This is the wall round a small quadcopter's electronics, and the support of its battery cradle. Heights are from the top of the chassis plate, x and y from its centre, in mm.

- Plate screws, M2 from below: (32.5, 11), (32.5, -15), (-32.5, -11), (-32.5, 15).
- Cradle load arrives at (±13.5, ±26), height 29.3, and leaves at (±12, ±27.5), height 1.5. M2 screws at both ends also clamp the camera housings, which close front and rear from y = ±32.5.
- Six ranger boards, 20 x 20 x 0.8, with parts 3 deep behind, look out to both sides and along the four diagonals, centred at height 18.6. They go in from above, without tools. The eye on each board's face, 5 off centre, needs a groove 5.6 wide and 1.15 deep on the way down.
- Inside stand a 53 x 43 board at height 28 and, at height 4, a board whose front and rear edges lie at y = ±24, 0.5 from the columns.
- On the diagonals, rotor guards begin 45 from the centre.

A crash puts 350 N down, or 180 N sideways, on the cradle. We need 100 a year.

The battery's load should not travel through the thin-walled parts, so two columns at each end take it straight down. They are 6 mm thick below and 7 mm above, with a 10 mm taper between for the offset of 1.5 mm in x and in y. Down the column, 350 N / 4 over the 21 mm² left round an insert is only about 4 MPa. Sideways load is the harder case, so ties to the wall, a bridge and two crossed braces hold each pair.

Slots in six directions, braces and columns in one piece suit laser-sintered PA12, with no mould to pay for at 100 a year. Brass inserts go into twelve 3 mm holes.

The wall is 4.1 mm thick and 76 mm across its side faces, which leaves room round the 53 mm board. Each ranger slides down a slot with 0.2 mm play until one or two barbs snap over its edge. Its face lies 2 mm inside the ring's outline, behind a bevelled window. The ends stay open for the camera housings.

The part in FreeCAD (millimetres):

```python
"""Body ring. The top of the chassis plate is at z = 37 (FRAME_TOP)."""

import math
import FreeCAD as App
import Part
from FreeCAD import Vector

INSERT_D = 3
INSERT_HOLE = 5.5
FRAME_Z, FRAME_T = 34, 3
FRAME_TOP = FRAME_Z + FRAME_T
POSTS = [(32.5, 11), (32.5, -15), (-32.5, -11), (-32.5, 15)]
POST_D = 6.4
FOOT_X, FOOT_Y, FOOT_D, FOOT_T = 12, 27.5, 6, 1.5  # a column of the ring stands here, on a tab of a camera housing
BODY_Z, BODY_TOP, BODY_SIDE, BODY_DIAGONAL, BODY_WALL, BODY_END = 42, 69.5, 38, 40.5, 4.1, -8.2
RAIL_BEVEL, RAIL_BEVEL_L, BODY_EDGE = 1.8, 27, 0.5
BODY_VENT, BAND = (13.7, 3, 47.5, 63), (31, 1.1)  # the vent's middle, width, sill and head; length and depth of the sunk band
POST_TOP, BRIDGE_Z, BRIDGE_H, BRIDGE_T, BRACE, LEAD_IN = 45, 55, 3, 2.4, 2, 0.4
BOSS_X, BOSS_Y, BOSS_D, BOSS_TOP = 13.5, 26, 7, 66.3
SENSOR, SENSOR_T, SENSOR_Z, SENSOR_RECESS, SENSOR_SHIFT, SENSOR_EYE = 20, 0.8, 55.6, 2, 3.4, (0, 5)
SLOT_PLAY = 0.2
SLOT_LEDGE = 0.7
SLOT_LIP = 1.3
SLOT_ROOM = 3.2
EYE_GROOVE = (5.6, 1.15)
BARB, BARB_W, BARB_L, BARB_AT = 0.5, 2.5, 2.6, 4.5
NOSE_BACK = -32.5

X, Y, Z = Vector(1, 0, 0), Vector(0, 1, 0), Vector(0, 0, 1)


def corners(x, y):
    return [(x, y), (-x, y), (-x, -y), (x, -y)]


def slab(x, y, z):
    """A block between the given limits."""
    return Part.makeBox(x[1] - x[0], y[1] - y[0], z[1] - z[0], Vector(x[0], y[0], z[0]))


def outline(points):
    """A closed polygon."""
    return Part.makePolygon([*points, points[0]])


def prism(points, direction):
    """A polygon extruded along direction."""
    return Part.Face(outline(points)).extrude(direction)


def facing(angle, distance, z, shift=0):
    """An upright frame that looks outward: x along the wall, y up, z out."""
    turned = App.Placement(Vector(), App.Rotation(Z, angle + 90))
    return turned * App.Placement(Vector(shift, -distance, z), App.Rotation(X, 90))


RING_SENSORS = [
    (facing(angle, (BODY_DIAGONAL if hand else BODY_SIDE) - SENSOR_RECESS, SENSOR_Z, hand * SENSOR_SHIFT), -90 * hand)
    for angle, hand in ((-45, 1), (0, 0), (45, -1), (135, 1), (180, 0), (225, -1))
]


def board_slot():
    """The room for a sensor board that slides in along y, with the parts on its back."""
    half, high = SENSOR / 2, 2 * SENSOR
    board = slab((-half - SLOT_PLAY, half + SLOT_PLAY), (-half, high), (-SENSOR_T - SLOT_PLAY, SLOT_PLAY / 2))
    room = slab((SLOT_LIP - half, half - SLOT_LIP), (1 - half, high), (-SENSOR_T - SLOT_ROOM, 0))
    return board.fuse(room).removeSplitter()


def board_barb():
    """On the back of the rail, which bows out as the board goes in."""
    catch = SENSOR / 2 + SLOT_PLAY / 2
    profile = [(SLOT_PLAY, catch), (-BARB, catch), (-BARB, catch + 0.6), (SLOT_PLAY, catch + BARB_L)]
    return prism([Vector(-BARB_W / 2, y, z) for z, y in profile], X * BARB_W)


reach, end = BODY_DIAGONAL * math.sqrt(2), BODY_END * math.sqrt(2)
inside, wall = BODY_SIDE - BODY_WALL, reach - BODY_WALL * math.sqrt(2)
back, sole, head = -NOSE_BACK - SLOT_PLAY, FRAME_TOP + FOOT_T, BRIDGE_Z + BRIDGE_H

# At each end two cross-braced columns take the pack's load from the cradle straight down to the frame plate
foot = Part.makeCylinder(FOOT_D / 2, POST_TOP - sole, Vector(FOOT_X, FOOT_Y, sole))
circles = [
    Part.Wire(Part.Circle(Vector(x, y, z), Z, d / 2).toShape())
    for x, y, z, d in ((FOOT_X, FOOT_Y, POST_TOP, FOOT_D), (BOSS_X, BOSS_Y, BRIDGE_Z, BOSS_D))
]
boss = Part.makeCylinder(BOSS_D / 2, BOSS_TOP - BRIDGE_Z, Vector(BOSS_X, BOSS_Y, BRIDGE_Z))
column = foot.multiFuse([Part.makeLoft(circles, True, True), boss])
rims = [e for e in column.Edges if min(abs(e.CenterOfMass.z - sole), abs(e.CenterOfMass.z - BOSS_TOP)) < 0.01]
column = column.makeChamfer(LEAD_IN, rims)

# Two ties to the ring's end post, a bridge and a brace to the other column
post = [(back + end, back), (wall - back + BRIDGE_T + 1, back - BRIDGE_T)]
braces = []
for z, x, y in ((BODY_Z, FOOT_X, FOOT_Y), (BRIDGE_Z, BOSS_X, BOSS_Y)):
    tie = [(x - 1, y + 1), (x + BRIDGE_T, back), *post, (x + 1, y - 1)]
    braces.append(prism([Vector(*p, z) for p in tie], Z * BRIDGE_H))
braces.append(slab((0, BOSS_X), (BOSS_Y, BOSS_Y + BRIDGE_T), (BRIDGE_Z, head)))
brace = [(FOOT_X, sole + LEAD_IN), (FOOT_X, sole + LEAD_IN + BRIDGE_T), (-BOSS_X, head - LEAD_IN), (-BOSS_X, head - LEAD_IN - BRIDGE_T)]
braces.append(prism([Vector(x, BOSS_Y, z) for x, z in brace], Y * BRACE))
bulkhead = column.multiFuse(braces).removeSplitter()
bulkhead = bulkhead.fuse(bulkhead.mirror(Vector(), X)).removeSplitter()

window = Part.makeLoft([
    outline([Vector(x, y, z) for x, y in corners(width / 2, height / 2)])
    for width, height, z in (
        (SENSOR - 2 * SLOT_LEDGE, SENSOR - SLOT_LEDGE, 0),
        (SENSOR + 0.4, SENSOR, SENSOR_RECESS + 0.1),
    )
], True)

quarter = [(BODY_SIDE, reach - BODY_SIDE), ((reach + end) / 2, (reach - end) / 2), ((wall + end) / 2, (wall - end) / 2), (inside, wall - inside)]
half_ring = [*quarter, *[(x, -y) for x, y in reversed(quarter)]]
ring = prism([Vector(x, y, BODY_Z) for x, y in half_ring], Z * (BODY_TOP - BODY_Z))
outer = [
    e for e in ring.Edges
    if e.CenterOfMass.x + abs(e.CenterOfMass.y) > reach - 0.01 or e.CenterOfMass.x > BODY_SIDE - 0.01
]
ring = ring.makeChamfer(BODY_EDGE, [e for e in outer if abs(e.CenterOfMass.y) < back])

bevel = [(BODY_SIDE + 1, BODY_TOP + 1), (BODY_SIDE - 1.4, BODY_TOP + 1), (BODY_SIDE - 1.4 + 0.35, BODY_TOP), (BODY_SIDE, BODY_TOP - RAIL_BEVEL), (BODY_SIDE + 1, BODY_TOP - RAIL_BEVEL)]
ring = ring.cut(prism([Vector(x, -RAIL_BEVEL_L / 2, z) for x, z in bevel], Y * RAIL_BEVEL_L))
for y in (BODY_VENT[0], -BODY_VENT[0]):
    vent = slab((inside - 1, inside + BODY_WALL + 1), (y - BODY_VENT[1] / 2, y + BODY_VENT[1] / 2), BODY_VENT[2:])
    vent = vent.makeFillet(0.8, [e for e in vent.Edges if e.BoundBox.XLength > 1])
    ring = ring.cut(vent)
ring = ring.cut(slab((BODY_SIDE - BAND[1], BODY_SIDE), (-BAND[0] / 2, BAND[0] / 2), (SENSOR_Z - SENSOR / 2, SENSOR_Z + SENSOR / 2)))

ring = ring.multiFuse([ring.mirror(Vector(), X), bulkhead, bulkhead.rotated(Vector(), Z, 180)]).removeSplitter()
ring = ring.multiFuse([
    Part.makeCylinder(POST_D / 2, POST_TOP - FRAME_TOP, Vector(x, y, FRAME_TOP)) for x, y in POSTS
]).removeSplitter()

holes = [Part.makeCylinder(INSERT_D / 2, INSERT_HOLE, Vector(x, y, BOSS_TOP - INSERT_HOLE)) for x, y in corners(BOSS_X, BOSS_Y)]
holes += [Part.makeCylinder(INSERT_D / 2, INSERT_HOLE, Vector(x, y, sole)) for x, y in corners(FOOT_X, FOOT_Y)]
holes += [Part.makeCylinder(INSERT_D / 2, INSERT_HOLE + 1, Vector(x, y, FRAME_TOP)) for x, y in POSTS]
for hole in holes:
    ring = ring.cut(hole)

slot, barb = board_slot(), board_barb()
for face, turn in RING_SENSORS:
    eye = App.Rotation(Z, turn).multVec(Vector(*SENSOR_EYE, 0)).x
    groove = slab((eye - EYE_GROOVE[0] / 2, eye + EYE_GROOVE[0] / 2), (0, SENSOR), (0, EYE_GROOVE[1]))
    for tool in (slot, window, groove):
        ring = ring.cut(tool.transformed(face.toMatrix()))
    for x in [0] if turn else [BARB_AT, -BARB_AT]:
        place = face * App.Placement(Vector(x, 0, 0), App.Rotation())
        ring = ring.fuse(barb.transformed(place.toMatrix()))

result = ring.removeSplitter()
Part.show(result)
```
